To help a motor lift a van's window, this spring turns the lift arm's pivot in the closing direction over 107° of swing, and it must still press when the glass is up. The pivot's 15 mm head has a slot 2.3 mm wide and 12 mm deep, which stands 68° round in the closing direction from a fixed hook when the arm is 34° up from its lowest point; the hook is a 2 mm plate, 41.5 mm from the axis, with a slot for a tail that points straight out from the axis. Up to 7 Nm is welcome with the glass down, there is room for a radius of 32 mm round the axis, the door is wet, and 100,000 are needed a year.

The room is flat and round, and the motion is a part turn, so a flat spiral fits without any linkage. The pivot's slot suggests strip of 2 x 12 mm.

Nearly five turns take about 517 mm of strip, and the way on to the hook 29 mm. The hook only pushes the tail sideways and lets it tilt, so the moment in the strip grows from nothing there to its most on the far side of the outer coil. Summed along the strip, this bends it as much as an even moment would bend 616 mm, which gives a rate of 206,000 x 8 / 616 = 2.7 Nm per radian. It is wound 17° with the glass up, which keeps the tail against its hook, and 124° with the glass down. That makes 0.8 to 5.8 Nm. The outer coil's far side lies 29 mm beyond the axis, so the moment there is 5.8 x (41.5 + 29) / 41.5 = 9.9 Nm. The bending stress at the most is 6 x 9,900 / (12 x 2²) = 1,238 MPa, which asks for spring steel hardened and tempered to a strength of some 1,700 MPa. More preload would help at the top but raise this stress.

The strip is coiled soft, then hardened and tempered. The program draws it in place with the arm 34° up, where it is wound 90°, so it must be coiled 90° more open: free, with its tail at the hook, its inner leg stands 68 + 90 = 158° round. Coiled to the drawn shape, it would be slack there and press nothing with the glass up. The inner leg lies across the axis, and the tail bends outward to lie in the hook. Gaps between the coils keep them from rubbing. The tail's tilt also moves the outer coil sideways by some millimetres as the arm swings. With the glass up, the coil's outside radius has grown from 27 to about 29 mm and its middle has moved some 4 mm from the axis toward -Y, so it reaches 29 + 4 = 33 mm and, as drawn, misses the 32 mm by about 1 mm. The turns must be drawn further toward +Y, the inner ones by about 1 mm and the outer one by 2 mm, and samples must show that it then stays within the 32 mm over the whole swing. It is phosphated and oiled, since electroplating can embrittle steel this hard.

The part in FreeCAD (millimetres):

```python
"""Spiral spring, drawn in place with the arm 34° up, where it is wound 90°. Free, it is 90° more open.

The pivot's axis is Z, the hook lies on +X, and z = 0 is the strip's edge at the bottom of the pivot's slot.
Seen from +Z, the pivot closes the window counterclockwise.
"""

from math import copysign, cos, radians, sin
import FreeCAD as App
import Part
from FreeCAD import Vector

SLOT_ANGLE = 68
SPRING_T, LEG_FROM, LEG_TO = 2, -5.5, 7
SPRING_W = 12
COILS = [(110, 2.5), (92, 9.95), *((180, r) for r in (11, 12.6, 14.2, 15.9, 17.4, 19.4, 20.8, 25)), (150, 26)]  # angle, radius
TAIL_BEND, TAIL_END = (-60, 6), 49.5


def polar(r, angle):
    return r * cos(radians(angle)), r * sin(radians(angle))


def along_arc(station, r, angle):
    """The station (x, y, heading) after a tangent arc; positive angles turn left."""
    x, y, heading = station
    r = copysign(r, angle)
    a, b = radians(heading), radians(heading + angle)
    return x + r * (sin(b) - sin(a)), y + r * (cos(a) - cos(b)), heading + angle


def arc(start, r, angle):
    return start, along_arc(start, r, angle / 2), along_arc(start, r, angle)


def spring_path():
    """The strip's centre line, from the inner leg to the tail on the x axis.

    Each piece is (start, middle, end); a straight piece has no middle.
    """
    last = (*polar(LEG_TO, SLOT_ANGLE), SLOT_ANGLE)
    path = [((*polar(LEG_FROM, SLOT_ANGLE), SLOT_ANGLE), None, last)]
    for angle, r in COILS:
        path.append(arc(last, r, angle))
        last = path[-1][2]
    angle, r = TAIL_BEND
    x, y, heading = last
    rise = -y - r * (1 - cos(radians(angle)))
    dx, dy = polar(rise / sin(radians(heading)), heading)
    path.append((last, None, (x + dx, y + dy, heading)))
    path.append(arc(path[-1][2], r, angle))
    last = path[-1][2]
    path.append((last, None, (TAIL_END, 0, last[2])))
    return path


def beside(station, distance):
    """The point at a distance to the left of the centre line."""
    x, y, heading = station
    return Vector(x - distance * sin(radians(heading)), y + distance * cos(radians(heading)), 0)


def draw_side(pieces, distance):
    edges = []
    for start, middle, end in pieces:
        if middle is None:
            curve = Part.LineSegment(beside(start, distance), beside(end, distance))
        else:
            curve = Part.Arc(beside(start, distance), beside(middle, distance), beside(end, distance))
        edges.append(curve.toShape())
    return edges


def draw_end(station, distance):
    """The strip's end, across the centre line from the given distance."""
    return Part.LineSegment(beside(station, distance), beside(station, -distance)).toShape()


path = spring_path()
way_back = [piece[::-1] for piece in reversed(path)]

outline = draw_side(path, SPRING_T / 2)
outline.append(draw_end(path[-1][2], SPRING_T / 2))
outline += draw_side(way_back, -SPRING_T / 2)
outline.append(draw_end(path[0][0], -SPRING_T / 2))

result = Part.Face(Part.Wire(outline)).extrude(Vector(0, 0, SPRING_W))
Part.show(result)
```
